Two cable connectors stand in the floor tray of a machine housing, and nothing yet keeps a tug on a cable away from their pins. We want something behind them to tie the cables to.

Datum: tray top, midway between the connectors, on the line through their centres; y runs back.
- Connectors at x = ±40. Their cut-outs end at y = 32.5.
- The tray turns upward behind; its bend starts at y = 70.
- M4 threads in the tray at x = ±75, y = 61.
- From the left connector rise four leads of 3.5 to 10 mm, from the right one three of 6 to 9 mm. They are to be held about 50 mm above the tray with ordinary cable ties.

Reckon with a tug of 100 N. It is dry inside, and warm. Yearly quantity: 300.

An angle does it: a foot for the screws and an upright for the ties. Laser-cut from 2 mm galvanised sheet and bent once, it needs no paint.

The heel stands at y = 45, 12.5 mm behind the cut-outs. The foot is 24 mm deep and ends 1 mm before the tray's bend. Its two 4.5 mm holes lie 16 mm from the heel.

At 170 mm the bar is wide enough for both connectors and the screws beyond them. Each connector has a pair of upright slots, 3 x 7 mm, one on either side: at x = -62 and -18, and at 20 and 60. A tie goes through both and draws the bundle against the sheet. The left pair is wider apart, for its four leads.

The slots are 52 mm up on a 65 mm upright. A tug of 100 N there bends the heel with 5.2 N m, which is 46 MPa.

The model, in build123d:

```python
"""Tie bar. Stands behind the sockets; each one's cables are tied to it through a pair of slots.

The origin lies on the tray's top at the heel's front face, midway along the bar, which is y = 45 in the brief.
Here x runs back and y to the left, so the brief's x is -y; the slots are listed by the brief's x.
"at" is the bar's place in the whole machine and isn't used here.
"""

from types import SimpleNamespace as Sizes
from build123d import *

CLEAR = {3: 3.4, 4: 4.5, 5: 5.5, 6: 6.6, 8: 9, 10: 11, 12: 13.5, 16: 18}
DOWN = (Align.CENTER, Align.CENTER, Align.MAX)
TIE_BAR = Sizes(t=2, w=170, h=65, foot=24, at=(-85, -465), screws=75, screw=16, slot=(3, 7), slots=(-62, -18, 20, 60), slot_z=52)


def drilled(d, depth):
    Cylinder(d / 2, depth, align=DOWN, mode=Mode.SUBTRACT)


def facing(point, normal):
    return Plane(origin=point, z_dir=normal).location


def on(points, z, normal=1):
    return [facing((x, y, z), (0, 0, normal)) for x, y in points]


def angle_section(a, b, t):
    """A bent angle with its heel at the origin, legs a along x and b along y, inner radius t."""
    with BuildSketch() as section:
        Polygon((0, 0), (a, 0), (a, t), (t, t), (t, b), (0, b), align=None)
        fillet(section.vertices().sort_by_distance((t, t, 0))[0], t)
        fillet(section.vertices().sort_by_distance((0, 0, 0))[0], 2 * t)
    return section.sketch


b = TIE_BAR
with BuildPart() as bar:
    extrude(Plane.XZ * angle_section(b.foot, b.h, b.t), amount=b.w / 2, both=True)
    with Locations(*on([(b.screw, side * b.screws) for side in (-1, 1)], b.t)):
        drilled(CLEAR[4], b.t)
    with BuildSketch(Plane.YZ):
        with Locations(*[(-x, b.slot_z) for x in b.slots]):
            SlotOverall(b.slot[1], b.slot[0], rotation=90)
    extrude(amount=b.t, mode=Mode.SUBTRACT)

result = bar.part
```
